Between treatments a 1.85 kg transducer rests in a cradle that swings on a post. Datum: the swivel axis and the arm's underside, z up.

**Pivot.** The post ends in a 48 mm collar with its top at z = 2.5. Two bushes, 23 mm outside and 16.5 mm long, need a 36 mm long seat from z = 4. Above it, a locknut is turned by a socket, the spindle ends at z = 58.5, and a plug closes a 36 mm hole. A 6 mm stop pin, 19 mm from the axis, reaches z = 8.5; at mid-swing it stands on the cradle's side of the axis. Swing ±90°.

**Cradle.** A plastic liner is glued in, 275 mm from the axis. It is a cone, 132 mm across at z = 0, which widens upward by 5° a side and starts at z = 1. Its two gaps have rims 98 and 68 mm wide from z = 15 up, heading -100° and 80° from the arm; they widen by 4 and 30 mm a side over 60 mm of height.

**Load.** 150 N at the cradle's far edge, 354 mm out.

**Number.** 120 a year.

A deep cup, a beam and a hub in one piece would mean milling away most of a large block. At 120 a year I sand cast it in A356, have it heat treated to T6, and machine only the hub.

The mould parts at the beam's underside, with 1.5° of draft. The pivot needs 61 mm of height: 4 mm of recess that hides the collar, 36 mm for the bushes and 21 mm for the nut. Beam and cup rise to the same height, and the cup's floor hangs 5 mm below the beam. The beam is 44 mm wide, gently curved, and open from below with 6 mm walls, at only about 6 MPa.

The cup is 158 mm across, with a floor 6 mm thick. It leaves 1 mm all round the liner for glue and casting error. Two flats, 149 mm apart, let a vise grip the rough casting.

The stop slot is 6.4 mm wide. 53 N m at 19 mm radius presses the pin on 4.5 mm of its side with 2.8 kN, or 104 MPa. In T6 the casting yields at about 165 MPa; as cast, at about 85 MPa, the slot's end could dent.

CAD program (FreeCAD, mm):

```python
"""Support arm."""

import math
import FreeCAD as App
import Part
from FreeCAD import Vector

PZ = Vector(0, 0, 1)

COLLAR_D = 48
BUSH_D = 23
HUB_L = 36
HUB_H = 57
HUB_ROOM = 36
STOP_R = 19
STOP_SLOT = 6.4
STOP_DEPTH = 6
CRADLE_SWING = 90
CRADLE_REACH, CRADLE_H, CRADLE_HUB, CRADLE_BEAM, CRADLE_BOW, CRADLE_WALL, CRADLE_RECESS, CRADLE_DRAFT = 275, 61, 66, 44, 22, 6, 4, 1.5
CUP_D, CUP_FLATS, CUP_BORE, CUP_TAPER, CUP_DROP, CUP_FLOOR = 158, 149, 134, 5, 5, 1  # the vise grips the flats
NOTCHES = [(-100, 84, 4), (80, 54, 30)]  # heading, width and flare, for the transducer's nose and cable boss
NOTCH_Z = 22
NOTCH_RIM = 8

# The beam's spine is an arc through both hubs
SPINE_R = ((CRADLE_REACH / 2) ** 2 + CRADLE_BOW ** 2) / (2 * CRADLE_BOW)
SPINE_C = Vector(CRADLE_REACH / 2, CRADLE_BOW - SPINE_R, 0)


def polar(r, a):
    return Vector(r * math.cos(math.radians(a)), r * math.sin(math.radians(a)), 0)


def heading(a, b):
    """Direction from a to b, 0 to 360 degrees."""
    return math.degrees(math.atan2(b.y - a.y, b.x - a.x)) % 360


def outline(arcs, inset=0, z=0):
    """Closed wire of arcs (centre, radius, start, end), counterclockwise about the
    material. Hollow arcs run clockwise, and lines join arcs that do not meet."""
    parts = []
    for centre, radius, start, end in arcs:
        r = radius - inset if end > start else radius + inset
        c = centre + Vector(0, 0, z)
        parts.append([c + polar(r, a) for a in (start, (start + end) / 2, end)])
    edges = []
    for i, points in enumerate(parts):
        last = parts[i - 1][2]
        if last.distanceToPoint(points[0]) > 1e-5:
            edges.append(Part.LineSegment(last, points[0]).toShape())
        edges.append(Part.Arc(*points).toShape())
    return Part.Wire(edges)


def tapered(arcs, height, taper):
    inset = abs(height) * math.tan(math.radians(taper))
    return Part.makeLoft([outline(arcs), outline(arcs, inset, height)], True, True)


def fillet_top(shape, height, radius):
    return shape.makeFillet(radius, [e for e in shape.Edges if e.CenterOfMass.z > height - 0.01])


def slot_arc(centre, radius, start, end, width):
    half = width / 2
    return [
        (centre, radius + half, start, end),
        (centre + polar(radius, end), half, end, end + 180),
        (centre, radius - half, end, start),
        (centre + polar(radius, start), half, start + 180, start + 360),
    ]


def stop_slot(z, start, sweep, depth, radius=STOP_R):
    slot = slot_arc(Vector(), radius, start, start + sweep, STOP_SLOT)
    return Part.Face(outline(slot, 0, z)).extrude(PZ * depth)


def hub_bore(z=0):
    """Seat of a friction pivot's two bushes, and the room for its nut."""
    r = BUSH_D / 2
    profile = [(0, 0), (r + 0.5, 0), (r, 0.5), (r, HUB_L - 0.5), (r + 0.5, HUB_L),
               (HUB_ROOM / 2, HUB_L), (HUB_ROOM / 2, HUB_H), (0, HUB_H), (0, 0)]
    face = Part.Face(Part.makePolygon([Vector(x, 0, z + h) for x, h in profile]))
    return face.revolve(Vector(), PZ, 360)


def notches(grow):
    """Gaps in the cup's wall, about the cup's axis."""
    gaps = []
    z = NOTCH_Z - grow
    for way, width, flare in NOTCHES:
        half = width / 2 + grow
        profile = [(-half, 0), (half, 0), (half + flare, 60), (-half - flare, 60), (-half, 0)]
        gap = Part.Face(Part.makePolygon([Vector(0, y, z + h) for y, h in profile]))
        gap = gap.extrude(Vector(CUP_D, 0, 0))
        corners = [e for e in gap.Edges
                   if abs(e.CenterOfMass.x - CUP_D / 2) < 0.01 and e.CenterOfMass.z < z + 0.01]
        gap = gap.makeFillet(8 + grow, corners)
        gap.rotate(Vector(), PZ, way)
        gaps.append(gap)
    return gaps


def cup_cone(d):
    """A cone of diameter d at z = 0 that widens upward."""
    lean = math.tan(math.radians(CUP_TAPER))
    return Part.makeCone(d / 2 + lean * CUP_FLOOR, d / 2 + lean * CRADLE_H,
                         CRADLE_H - CUP_FLOOR, Vector(0, 0, CUP_FLOOR))


def cup_plan():
    """A circle with two flats and rounded corners."""
    c = Vector(CRADLE_REACH, 0, 0)
    r = 40
    y = CUP_FLATS / 2 - r
    x = math.sqrt((CUP_D / 2 - r) ** 2 - y ** 2)
    a = math.degrees(math.atan2(y, x))
    return [
        (c, CUP_D / 2, -a, a),
        (c + Vector(x, y, 0), r, a, 90),
        (c + Vector(-x, y, 0), r, 90, 180 - a),
        (c, CUP_D / 2, 180 - a, 180 + a),
        (c + Vector(-x, -y, 0), r, 180 + a, 270),
        (c + Vector(x, -y, 0), r, 270, 360 - a),
    ]


def blend_centre(hub, hub_r, beam_r, side):
    """The point hub_r from the hub and beam_r from the spine's centre."""
    n = (hub - SPINE_C) * (1 / SPINE_R)
    along = (beam_r ** 2 - SPINE_R ** 2 - hub_r ** 2) / (2 * SPINE_R)
    across = side * math.sqrt(hub_r ** 2 - along ** 2)
    return hub + n * along + Vector(n.y, -n.x, 0) * across


def arm_plan():
    """Hub, beam and cup, with blends of radius 20 between them."""
    r = 20
    hub = Vector()
    outer = SPINE_R + CRADLE_BEAM / 2
    inner = SPINE_R - CRADLE_BEAM / 2
    plan = cup_plan()
    cup, cup_r, start, end = plan[3]
    cup_top = blend_centre(cup, cup_r + r, outer + r, -1)
    hub_top = blend_centre(hub, CRADLE_HUB / 2 + r, outer + r, 1)
    hub_low = blend_centre(hub, CRADLE_HUB / 2 + r, inner - r, 1)
    cup_low = blend_centre(cup, cup_r + r, inner - r, -1)
    plan[3:4] = [
        (cup, cup_r, start, heading(cup, cup_top)),
        (cup_top, r, heading(cup_top, cup), heading(cup_top, SPINE_C)),
        (SPINE_C, outer, heading(SPINE_C, cup_top), heading(SPINE_C, hub_top)),
        (hub_top, r, heading(hub_top, SPINE_C), heading(hub_top, hub)),
        (hub, CRADLE_HUB / 2, heading(hub, hub_top), heading(hub, hub_low)),
        (hub_low, r, heading(hub_low, hub), heading(SPINE_C, hub_low)),
        (SPINE_C, inner, heading(SPINE_C, hub_low), heading(SPINE_C, cup_low)),
        (cup_low, r, heading(SPINE_C, cup_low), heading(cup_low, cup)),
        (cup, cup_r, heading(cup, cup_low), end),
    ]
    return plan


def beam_room():
    """The beam is hollow from below."""
    first = heading(SPINE_C, Vector())
    sweep = 2 * (first - 90)
    slot = slot_arc(SPINE_C, SPINE_R, first - 0.655 * sweep, first - 0.16 * sweep,
                    CRADLE_BEAM - 2 * CRADLE_WALL)
    height = CRADLE_H - CRADLE_WALL
    return fillet_top(tapered(slot, height, CRADLE_DRAFT), height, 4)


def support_arm_body():
    """Parted at z = 0, the underside of the beam."""
    cup = cup_cone(CUP_BORE)
    cup = cup.makeFillet(3, [e for e in cup.Edges if e.CenterOfMass.z < CUP_FLOOR + 0.01])
    arm = fillet_top(tapered(arm_plan(), CRADLE_H, CRADLE_DRAFT), CRADLE_H, 4)
    arm = arm.fuse(tapered(cup_plan(), -CUP_DROP, 15)).removeSplitter()
    for tool in [cup] + notches(NOTCH_RIM):
        arm = arm.cut(tool.translated(Vector(CRADLE_REACH, 0, 0)))
    return arm.removeSplitter()


arm = support_arm_body()
arm = arm.cut(beam_room())
arm = arm.cut(Part.makeCylinder((COLLAR_D + 2) / 2, CRADLE_RECESS))
arm = arm.cut(hub_bore(CRADLE_RECESS))
arm = arm.cut(stop_slot(CRADLE_RECESS, -CRADLE_SWING, 2 * CRADLE_SWING, STOP_DEPTH))

result = arm.removeSplitter()
Part.show(result)
```
